Chips must stay out of a milling spindle's lower bearing. Design the closure that holds its lip seal.

Take the lower end of the spindle's sleeve as datum, positive up into it. The sleeve is 90 mm outside and has an M82 × 1.5 internal thread, 10 mm long. The bearing's turning ring begins at 11 mm. The spindle is 58 mm across from −1 mm up, has a 52 mm neck below that, and turns at 700 rpm, clockwise seen from above. Its wide nose starts at −9 mm and must not be touched.

The seal is 58 × 72 × 8 mm and lies from 0 to 8. When the sleeve is drawn up, its end enters a 90 mm bore by 6 mm, and your part goes in with it.

There is no bearing load, only seal drag. It must come off for service without damage. Yearly need: 40.

The room is short: 9 mm below the sleeve and 11 mm inside it. The cap has an 8 mm rim outside and a 9 mm spigot inside, threaded over 6 mm, which leaves 1 mm to the spindle's nose and 2 mm to the bearing.

The rim is 88 mm across, so it follows the sleeve into the 90 mm bore with 1 mm all round. There is no height for a hexagon, so two 4 mm holes in the rim take a pin spanner.

The seal sits in a 72 mm bore and rests on the rim, whose 60 mm hole clears the spindle's neck by 4 mm and, at its upper edge, the 58 mm part by 1 mm, which keeps large chips off the lip. A 3 mm relief behind the thread lets the rim seat flat. The wall there is still (79.6 − 72) / 2 = 3.8 mm.

Seen from below, the spindle turns anticlockwise, so seal drag tends to undo the right-hand thread. Thread lock holds it. For service the spindle must first be freed at its upper end: the cap needs 9 mm to leave the sleeve and has only 1 mm above the nose, so the spindle has to sink as the cap is unscrewed. The cap then comes off over the spindle's upper end, after the bearing's turning ring. The cap is turned from C45 tube, which saves boring out the middle, and blackened.

CAD program (build123d, mm):

```python
"""Nose cap."""

from build123d import *

POINT = 0.3  # a drill's point, in diameters
LEAD_IN = 0.5
RELIEF_W, RELIEF_DEEP = 3, 1.2  # undercut behind a fine thread
NOSE_THREAD, NOSE_THREAD_L, NOSE_CAP_D, NOSE_CAP_T, SPANNER_D, SPANNER_DEEP = 82, 9, 88, 8, 4, 5
NOSE_SEAL = (58, 72, 8)
RIGHT = (1, 0, 0)
LEFT = (-1, 0, 0)


def facing(point, way):
    """The place of a piece whose z axis points that way."""
    return Location(Plane(origin=point, z_dir=way))


def stepped(start, steps, inside=False, edge=LEAD_IN):
    """Half the outline of a shaft or bore from (diameter, end) steps, with a chamfer on each standing corner."""
    side, points = (-1 if inside else 1), []
    for k, (d, end) in enumerate(steps):
        r = d / 2
        before = min(edge, side * (d - steps[k - 1][0]) / 4) if k else edge
        after = min(edge, side * (d - steps[k + 1][0]) / 4) if k + 1 < len(steps) else edge
        points += [(r - side * before, start), (r, start + before)] if before > 0 else [(r, start)]
        points += [(r, end - after), (r - side * after, end)] if after > 0 else [(r, end)]
        start = end
    return points


def revolved(outside, inside=()):
    """A solid of revolution about z from its outer and inner half outlines, both listed upward."""
    core = list(inside) or [(0, outside[0][1]), (0, outside[-1][1])]
    with BuildPart() as solid:
        with BuildSketch(Plane.XZ):
            Polygon(*outside, *reversed(core), align=None)
        revolve(axis=Axis.Z)
    return solid.part


def holes(points, way, *steps, lead=0, pointed=False):
    """Sinks a hole of (diameter, depth) steps from each point into the piece being built."""
    outline, top = ([(steps[0][0] / 2 + lead, 0)] if lead else []), lead
    for d, depth in steps:
        outline += [(d / 2, top), (d / 2, depth)]
        top = depth
    tool = revolved(outline, [(0, 0), (0, top + pointed * POINT * steps[-1][0])])
    with Locations(*[facing(p, way) for p in points]):
        add(tool, mode=Mode.SUBTRACT)


def grooves(table):
    """Cuts (root diameter, start, width) grooves round z."""
    for d, start, width in table:
        add(revolved([(d, start), (d, start + width)], [(d / 2, start), (d / 2, start + width)]), mode=Mode.SUBTRACT)


NOSE_CAP_STEPS = [(NOSE_CAP_D, 0), (NOSE_THREAD, NOSE_THREAD_L)]
NOSE_CAP_BORES = [(NOSE_SEAL[0] + 2, 0), (NOSE_SEAL[1], NOSE_THREAD_L)]
NOSE_CAP_GROOVES = [(NOSE_THREAD - 2 * RELIEF_DEEP, 0, RELIEF_W)]

# Set with thread lock, as the drag of its seal tends to undo it
with BuildPart() as cap:
    add(revolved(stepped(-NOSE_CAP_T, NOSE_CAP_STEPS), stepped(-NOSE_CAP_T, NOSE_CAP_BORES, inside=True)))
    grooves(NOSE_CAP_GROOVES)
    for way in (RIGHT, LEFT):  # for a pin spanner
        holes([(-way[0] * NOSE_CAP_D / 2, 0, -NOSE_CAP_T / 2)], way, (SPANNER_D, SPANNER_DEEP), pointed=True)

result = cap.part
```
